Needed: the driving gear of a small camera tilt, 50,000 a year. It sits on a hobby servo and turns the camera through 90°, back and forth, in dry air and without regular greasing.

- Mating gear: acetal, module 0.8, 22 teeth, 20° pressure angle, 3 mm wide, teeth thinned by 0.1 mm. Centre distance is 17.6 mm and the ratio is 1:1.
- Servo shaft: 12 serrations, 3.9 mm across the tips and 0.3 mm deep. It stands 2.8 mm long from the gear's inner face.
- A screw with a 5.5 mm washer head enters the shaft's end and must clamp the gear.
- Servo stall torque: 0.02 N m.

The mate fixes the teeth: 22 of module 0.8, also thinned by 0.1 mm, so the pair never binds. Together they leave 0.2 mm of play at the pitch circle.

At stall the tooth force is 0.02 N m / 8.8 mm = 2.3 N. On a 3 mm face that bends a tooth to about 3 MPa, so an unfilled plastic is ample. I choose PA6 because the mate is acetal; two different plastics run dry with less wear than two alike. Moulding forms the teeth and the serrated bore in one shot.

A solid disc would sink and pull the teeth out of round. A ring-shaped recess from the outer face leaves a 1.5 mm web, a 7 mm hub and a rim about 1.6 mm thick under the teeth, so every wall cools alike. The hub is wide enough for the washer head. It is 3 mm long, 0.2 more than the shaft, so the screw presses on the gear.

CAD program (build123d, mm):

```python
"""Servo gear."""

from math import acos, cos, degrees, pi, radians, sin, tan
from build123d import *

DRAFT = 0.6
MODULE = 0.8
TEETH = 22
GEAR_W = 3
BACKLASH = 0.2
SPLINE_D = 3.9


def rise(run, angle):
    return run * tan(radians(angle))


def polar(origin, reach, angle, aside=0):
    """The point that lies reach from origin along angle, and aside to the left of that line."""
    c, s = cos(radians(angle)), sin(radians(angle))
    return origin[0] + reach * c - aside * s, origin[1] + reach * s + aside * c


def peg(x, y, d, root, tip, draft=DRAFT, plane=Plane.XY):
    """A boss or a core pin, d across at its tip."""
    base = Plane(plane.from_local_coords((x, y, root)), z_dir=plane.z_dir * (1 if tip > root else -1))
    length = abs(tip - root)
    return Solid.make_cone(d / 2 + rise(length, draft), d / 2, length, base) if draft else Solid.make_cylinder(d / 2, length, base)


def gear_outline():
    """Involute teeth, 20 degrees, one of them on +x."""
    pitch_r = MODULE * TEETH / 2
    base_r, tip_r, root_r = pitch_r * cos(radians(20)), pitch_r + MODULE, pitch_r - 1.25 * MODULE
    involute = lambda r: tan(angle := acos(min(base_r / r, 1))) - angle
    half = lambda r: degrees((pi * MODULE - BACKLASH) / 4 / pitch_r + involute(pitch_r) - involute(r))
    radii = [root_r, *(base_r + (tip_r - base_r) * k / 5 for k in range(6))]
    edges, step = [], 360 / TEETH
    for tooth in (k * step for k in range(TEETH)):
        up, down = ([Vector(polar((0, 0), r, tooth + side * half(r))) for r in radii] for side in (-1, 1))
        edges += [Edge.make_spline(up), Edge.make_three_point_arc(up[-1], polar((0, 0), tip_r, tooth), down[-1]), Edge.make_spline(down[::-1]),
                  Edge.make_three_point_arc(down[0], polar((0, 0), root_r, tooth + step / 2), polar((0, 0), root_r, tooth + step - half(root_r)))]
    return Face(Wire(edges))


def spline_outline(d):
    """The servo's serration."""
    return Face(Wire.make_polygon([polar((0, 0), d / 2 - 0.3 * (k % 2), k * 15) for k in range(24)]))


bore = Solid.extrude(spline_outline(SPLINE_D + 0.1), (0, 0, GEAR_W))

with BuildPart() as wheel:
    extrude(gear_outline(), GEAR_W)
    add(peg(0, 0, 12.4, GEAR_W + 1, 1.5, 2) - peg(0, 0, 7, 1, GEAR_W + 1, 2), mode=Mode.SUBTRACT)
    add(bore, mode=Mode.SUBTRACT)

result = wheel.part
```
